The last gear before each wheel of a robot vacuum cleaner is pressed onto the wheel's steel axle and turns at 64 rpm, both ways, in grease. It has 43 teeth and meshes with an acetal pinion of 13 teeth, module 0.6, 20°, profile shift +0.3, at 16.8 mm between centres. Taking the gear's back face on the axle as z 0, the axle is 4 mm thick with a knurl from z 0 to 5.5, the pinion's teeth reach from -1.0 to 5.2, another gear passes at -1.0 and the gearbox cover lies at 6.0, with a lip 27.6 mm across inside. The wheel takes 0.12 N m in steady work and 0.3 N m at its peak. We need 200,000 a year.

At peak the teeth carry 0.3 N m over a 12.9 mm pitch radius, which is 23 N. With a 5 mm face that gives 23/(5 × 0.6 × 0.36) = 21 MPa at the root, and about 9 in steady work. Nylon PA6 takes this and pairs well with the acetal pinion. A profile shift of -0.3 balances the pinion's and keeps the given centre distance.

The gear is injection moulded, so I avoid a solid disc, which would sink and pull the teeth out of round. Both faces are cored to a web of 1.7 mm in the middle plane, with a rim 1.5 mm thick under the teeth.

The hub is 8 mm across. A narrower end carries it on to 5.8 mm, which covers the whole knurl and still clears the cover by 0.2 mm. Its bore of 3.92 mm is pressed over the knurl, which drives it without a key.

The part in FreeCAD (millimetres):

```python
"""Wheel gear."""

import math
import FreeCAD as App
import Part
from FreeCAD import Vector

SIDES = (-1, 1)  # left, right
LAST_SPUR = (0.6, 43, -0.3)
BACKLASH = 0.1
WHEEL_GEAR_Z = (0, 5, 5.8)
AXLE_D = 4


def slope(angle):
    return math.tan(math.radians(angle))


def polar(r, angle):
    return Vector(r * math.cos(math.radians(angle)), r * math.sin(math.radians(angle)), 0)


def post(d, root, tip, draft=0):
    """A round post or cored hole from its root to its tip, where it is d across."""
    high = abs(tip - root)
    base, way = Vector(0, 0, root), Vector(0, 0, tip - root)
    if draft:
        return Part.makeCone(d / 2 + high * slope(draft), d / 2, high, base, way)
    return Part.makeCylinder(d / 2, high, base, way)


def bore(shape, d, mouth, end, lead=0.3):
    """A parallel hole with a lead-in at its mouth."""
    shape = shape.cut(post(d, mouth, end))
    return shape.cut(post(d, mouth, mouth + math.copysign(lead, end - mouth), 45))


def turned(points):
    """A profile of (radius, z) points, revolved about z."""
    outline = Part.makePolygon([Vector(r, 0, z) for r, z in points + points[:1]])
    return Part.Face(outline).revolve(Vector(0, 0, 0), Vector(0, 0, 1), 360)


def teeth(module, count, shift):
    """Involute teeth, 20 degrees, with one tooth on +x."""
    pitch = module * count / 2
    base, root = pitch * math.cos(math.radians(20)), pitch - module * (1.25 - shift)
    tip = pitch + module * (shift + 1)
    involute = lambda r: math.tan(math.acos(base / r)) - math.acos(base / r)
    thick = module * (math.pi / 2 + 2 * shift * slope(20)) - BACKLASH / 2
    half = lambda r: math.degrees(thick / (2 * pitch) + involute(pitch) - involute(max(r, base)))
    start = max(root, base)
    radii = [start + (tip - start) * f for f in (0, 0.15, 0.45, 1)]
    edges, step = [], 360 / count
    for k in range(count):
        flanks = []
        for s in SIDES:
            curve = Part.BSplineCurve()
            curve.interpolate([polar(r, k * step + s * half(r)) for r in radii])
            flanks.append(curve.toShape())
        top = Part.LineSegment(polar(tip, k * step - half(tip)), polar(tip, k * step + half(tip))).toShape()
        a, b = k * step + half(start), (k + 1) * step - half(start)
        gap = Part.Arc(polar(start, a), polar(root, (a + b) / 2), polar(start, b)).toShape()
        edges += [flanks[0], top, flanks[1], gap]
    return Part.Face(Part.Wire(edges))


def rim_r(module, count, shift):
    """The inside of the rim that carries the teeth."""
    return module * (count / 2 + shift - 1.25) - 1.5


def toothed(gear, z0, z1, web):
    """Teeth from z0 to z1; web: the hub's radius, outside which both faces are cored out."""
    shape = teeth(*gear).extrude(Vector(0, 0, z1 - z0)).translated(Vector(0, 0, z0))
    rim = rim_r(*gear)
    for face, way in ((z0, 1), (z1, -1)):
        floor = face + way * (z1 - z0 - 1.7) / 2
        shape = shape.cut(turned([(web, face), (web + 0.3, floor), (rim - 0.3, floor), (rim, face)]))
    return shape


back, face, end = WHEEL_GEAR_Z
gear = toothed(LAST_SPUR, back, face, 4)
gear = gear.fuse(post(7.6, face, end)).removeSplitter()
gear = bore(gear, AXLE_D - 0.08, end, back)

result = gear
Part.show(result)
```
